Housing of a 250 mm lathe chuck, 2,000 a year: it guides four jaws (11.5 kN each, 27 before the face) at 2,500 rpm in coolant, and passes 60 mm bar. Behind the face, jaws at 0/90/180/270° are 27.5 wide, 31 deep and waisted to 18.98 from 8 to 18; a 208 mm ring, bored 132, starts at 26.05; a 210 mm plate spans 89 to 81, or to 72 inside its 121 mm sleeve, which reaches 35.5, with M8 screws (15°+90°n), a 6 mm pin (270°) and M10 spindle bolts (45°+90°n) on 104.8. Two radial pinions at 65° and 245°, 61 behind, have 13.95 pilots at radii 48 to 60 and 44.95 journals at 106.5 to 122.5, each kept by an axial M8 stud 22 aside at radius 114.5; an M8 x 1 nipple, 8 mm oiler and M8 eye bolt need seats.

The jaws need hard guides and the rest needs toughness at speed, so I take C45 and induction harden only the guides. The cavity for ring and plate is about 12 kg of steel, which makes a forging worthwhile at 2,000 a year.

Each slot is 28 mm wide with ribs 10 mm thick and 19 mm apart, and runs open from bore to rim so that a T-slot cutter can pass and a wheel can finish the ribs. The 210 mm cavity leaves a 20 mm rim for the pinion journals and a 120 mm hub round the 76 mm bore. The hub takes the spindle bolts, plate screws, pin and pinion pilots. Pinion seats of 45 and 14 mm are bored in line from the rim.

In front the hub widens to a foot of 131.4 mm, which reaches into the ring's 132 mm bore and keeps chips out. Bolt heads sit 34 mm deep in 20 mm counterbores.

The model, in CadQuery:

```python
"""Body."""

import math

import cadquery as cq

BODY_R, BORE_R, REAR, RIM_CHAMFER, EDGE = 125, 38, -89, 2, 0.5
HUB_R, HUB_END, CAVITY_R, SHOULDER = 60, -72, 105, -26
FOOT_R, FOOT_END, LEAD_IN = 65.7, -35, 1  # the hub's foot reaches into the scroll and keeps chips from its bearing
JAWS, SLOT_W, SLOT_FLOOR = 4, 28, -31.5
RIB_GAP, RIB_FRONT, RIB_BACK = 19, -8, -18
MARK_D, MARK_DEPTH, MARK_PITCH, MARK_R = 3, 0.5, 4, 110  # one to four dots pair each master jaw with its slot
EYE_AT, EYE_Z, EYE_SPOT, EYE_SEAT, EYE_TAP, EYE_DRILL = 335, -35, 21, 0.5, 15.5, 17.5
BOLT_R, BOLT_AT, BOLT_CBORE = 52.4, 45, 20
BOLT_HOLE = 11
BOLT_SEAT = -34
NIPPLE_R, NIPPLE_AT, NIPPLE_CBORE, NIPPLE_SEAT = 97, 45, 16, -4
OILER_R, OILER_AT, OILER_D = 71, 240, 8
NIPPLE_TAP = 12
NIPPLE_DRILL = 15
OILER_DRILL = 10
PASSAGE_D = 4
OIL_D, OIL_R, OIL_LEAN, OIL_L = 3, 72.5, 20, 38.5  # the oil way slants inward and opens behind the hub's foot
PLATE_SCREW_AT = 15
HUB_TAP = 15
HUB_DRILL = 19
DOWEL_D = 6
DOWEL_AT = 270
DOWEL_DRILL = 11
TOE = 76
PINION_AT, PINION_Z, MASTER_MARK_Z = (65, 245), -61, -32  # a dot marks the first as the master pinion
PILOT_D = 14
PILOT_END = 48
JOURNAL_D = 45
GROOVE_AT = 114.5
STUD_OFFSET = 22
STUD_HEAD_H = 4
STUD_CBORE, STUD_TAP, STUD_DRILL = 12, 17, 48
M8 = (8, 6.8)
M8_FINE = (8, 7)


def polar(r, angle, across=0):
    """The point r out along the angle, and across to its left."""
    c, s = math.cos(math.radians(angle)), math.sin(math.radians(angle))
    return (r * c - across * s, r * s + across * c)


def radial(angle, level, r=0):
    """A workplane that looks outward, r from the axis."""
    return cq.Workplane(cq.Plane(
        origin=(*polar(r, angle), level), xDir=(*polar(1, angle + 90), 0), normal=(*polar(1, angle), 0)))


def dots(number, r, angle):
    return [polar(r, angle, (k - (number - 1) / 2) * MARK_PITCH) for k in range(number)]


JAW_AT = [k * 360 / JAWS for k in range(JAWS)]
BOLTS = [polar(BOLT_R, BOLT_AT + a) for a in JAW_AT]
PLATE_SCREWS = [polar(BOLT_R, PLATE_SCREW_AT + a) for a in JAW_AT]
STUDS = [polar(GROOVE_AT, a, STUD_OFFSET) for a in PINION_AT]
NIPPLE = polar(NIPPLE_R, NIPPLE_AT)
OILER = polar(OILER_R, OILER_AT)
DOWEL = polar(BOLT_R, DOWEL_AT)
PINIONS = [radial(a, PINION_Z, BODY_R) for a in PINION_AT]
SLOT_MARKS = [dot for n, a in enumerate(JAW_AT, 1) for dot in dots(n, MARK_R, a)]


def from_behind(points):
    """The points as seen on a YX workplane, which looks to the rear."""
    return [(y, x) for x, y in points]


body = cq.Workplane("XY").circle(BODY_R).extrude(REAR).edges("%CIRCLE").chamfer(RIM_CHAMFER)

# bore, and the gear cavity round the hub
cavity = (
    cq.Workplane("XZ")
    .polyline([
        (0, 0), (0, REAR), (CAVITY_R + EDGE, REAR), (CAVITY_R, REAR + EDGE), (CAVITY_R, SHOULDER),
        (FOOT_R, SHOULDER), (FOOT_R, FOOT_END + LEAD_IN), (FOOT_R - LEAD_IN, FOOT_END), (HUB_R, FOOT_END),
        (HUB_R, HUB_END + EDGE), (HUB_R - EDGE, HUB_END), (BORE_R, HUB_END),
        (BORE_R, -EDGE), (BORE_R + EDGE, 0),
    ])
    .close()
    .revolve(360, (0, 0, 0), (0, 1, 0))
)
body = body.cut(cavity)

for plane in ("XZ", "YZ"):  # jaw slots with their guide ribs
    slot = (
        cq.Workplane(plane)
        .polyline([
            (0, 0), (SLOT_W / 2, 0), (SLOT_W / 2, RIB_FRONT), (RIB_GAP / 2, RIB_FRONT),
            (RIB_GAP / 2, RIB_BACK), (SLOT_W / 2, RIB_BACK), (SLOT_W / 2, SLOT_FLOOR), (0, SLOT_FLOOR),
        ])
        .mirrorY()
        .extrude(2 * BODY_R, both=True)
    )
    body = body.cut(slot)

body = (
    body.copyWorkplane(cq.Workplane("XY"))
    .pushPoints(BOLTS)
    .cboreHole(BOLT_HOLE, BOLT_CBORE, -BOLT_SEAT)
    .pushPoints([NIPPLE])
    .cboreHole(M8_FINE[0], NIPPLE_CBORE, -NIPPLE_SEAT, NIPPLE_TAP)
    .pushPoints([NIPPLE])
    .cboreHole(PASSAGE_D, M8_FINE[1], NIPPLE_DRILL, -SHOULDER)
    .pushPoints([OILER])
    .hole(OILER_D, OILER_DRILL)
)

oil_way = (
    cq.Workplane("XZ")
    .polyline([(0, 0), (OIL_D / 2, 0), (OIL_D / 2, -OIL_L), (0, -OIL_L - 0.3 * OIL_D)])
    .close()
    .revolve(360, (0, 0, 0), (0, 1, 0))
    .rotate((0, 0, 0), (0, 1, 0), OIL_LEAN)
    .translate((OIL_R, 0, 0))
    .rotate((0, 0, 0), (0, 0, 1), OILER_AT)
)
body = body.cut(oil_way)

body = (
    body.copyWorkplane(cq.Workplane("YX", origin=(0, 0, HUB_END)))
    .pushPoints(from_behind([DOWEL]))
    .hole(DOWEL_D, DOWEL_DRILL)
    .pushPoints(from_behind(PLATE_SCREWS))
    .cboreHole(M8[1], M8[0], HUB_TAP, HUB_DRILL)
)
body = (
    body.copyWorkplane(cq.Workplane("YX", origin=(0, 0, REAR)))
    .pushPoints(from_behind(STUDS))
    .cboreHole(M8[1], M8[0], STUD_TAP, STUD_DRILL)
    .pushPoints(from_behind(STUDS))
    .hole(STUD_CBORE, STUD_HEAD_H)
)

for pinion in PINIONS:  # journal and pilot seats, in line
    body = body.copyWorkplane(pinion).cboreHole(PILOT_D, JOURNAL_D, BODY_R - TOE, BODY_R - PILOT_END + 2)

eye = radial(EYE_AT, EYE_Z, BODY_R)
body = body.copyWorkplane(eye).cboreHole(M8[1], M8[0], EYE_TAP, EYE_DRILL)
body = body.copyWorkplane(eye).hole(EYE_SPOT, EYE_SEAT)

body = (
    body.copyWorkplane(cq.Workplane("XY", origin=(0, 0, SLOT_FLOOR)))
    .pushPoints(SLOT_MARKS)
    .hole(MARK_D, MARK_DEPTH)
)
body = body.copyWorkplane(radial(PINION_AT[0], MASTER_MARK_Z, BODY_R)).hole(MARK_D, MARK_DEPTH)

result = body
```
